In a two-cell battery tray, this piece is the electrical contact in the end wall. At two places it touches a cell's plus pole. At the other two it holds the cell's spring. One design must do both.

- It passes through a brass strip 0.3 mm thick inside and a plastic wall of 1.25 mm, both with 2.9 mm holes, and holds them together for good.
- Outside is a recess 8 mm across and 0.8 deep. Nothing may stand out of it.
- The spring is of 0.7 mm wire. Its end is an eye with an inside diameter of 3.7 mm, lying flat on the strip. The spring's free tip is 5.3 mm inside and closes down round the piece.
- The cell presses with 7.5 N, and the current peaks at 4.8 A.
- 80,000 a year.

Holding wall, strip and spring for good in one stroke suits a rivet, and cold heading makes it without waste. Cartridge brass is ductile enough to be headed and then rolled over, and it conducts well: 4.8 A through the 3.6 mm shoulder, which passes it to the strip, is 0.5 A/mm².

The head is 5 mm across. It reaches over the wire of the spring's eye, yet passes inside the 5.3 mm tip when the spring is pressed down. Under it is a shoulder 3.6 mm across and 0.66 high. The wire is 0.7 mm, so the head pinches it by 0.04 while the shoulder seats on the strip. Where there is no spring, the head stands 1.5 mm high as the stud for the plus pole.

The tail has a 1.6 mm bore, so it rolls outward with little force and doesn't crack the plastic. Set, it is 4.2 mm across and 0.5 high, inside the recess.

CAD program (CadQuery, mm):

```python
"""Contact rivet. The head is the cell's plus contact, or pinches the spring's eye, which lies round the shoulder; the hollow tail is rolled over."""

from math import radians, tan
import cadquery as cq

DRAFT = 0.6
LEAN = tan(radians(DRAFT))
HOLDER = (41.6, 77, 18.7)
HOLDER_END = 2
CELL_D = 18.4
RECESS_DEPTH = 0.8
RIVET_HEAD, RIVET_SHOULDER, RIVET_D, RIVET_TAIL, RIVET_BORE = (5, 1.5), (3.6, 0.66), 2.8, (4.2, 0.5), 1.6
STRIP_T = 0.3
CONTACT_Y = HOLDER[1] / 2 - HOLDER_END - 0.15 + CELL_D / 2 * LEAN
RIVET_GRIP = STRIP_T + HOLDER[1] / 2 - RECESS_DEPTH - CONTACT_Y

head_r, head_h = RIVET_HEAD[0] / 2, RIVET_HEAD[1]
shoulder_r, shoulder_h = RIVET_SHOULDER[0] / 2, RIVET_SHOULDER[1]
tail_r, end = RIVET_TAIL[0] / 2, -RIVET_GRIP - RIVET_TAIL[1]
section = [
    (0, head_h), (0, -RIVET_GRIP + 0.6), (RIVET_BORE / 2, -RIVET_GRIP + 0.4), (RIVET_BORE / 2, end), (tail_r, end), (tail_r, -RIVET_GRIP),
    (RIVET_D / 2, -RIVET_GRIP), (RIVET_D / 2, 0), (shoulder_r, 0), (shoulder_r, shoulder_h), (head_r, shoulder_h), (head_r, head_h),
]
rivet = (
    cq.Workplane("XZ")
    .polyline(section)
    .close()
    .revolve(360, (0, 0, 0), (0, 1, 0))
    .edges(">Z or <Z")
    .fillet(0.3)
)

result = rivet
```
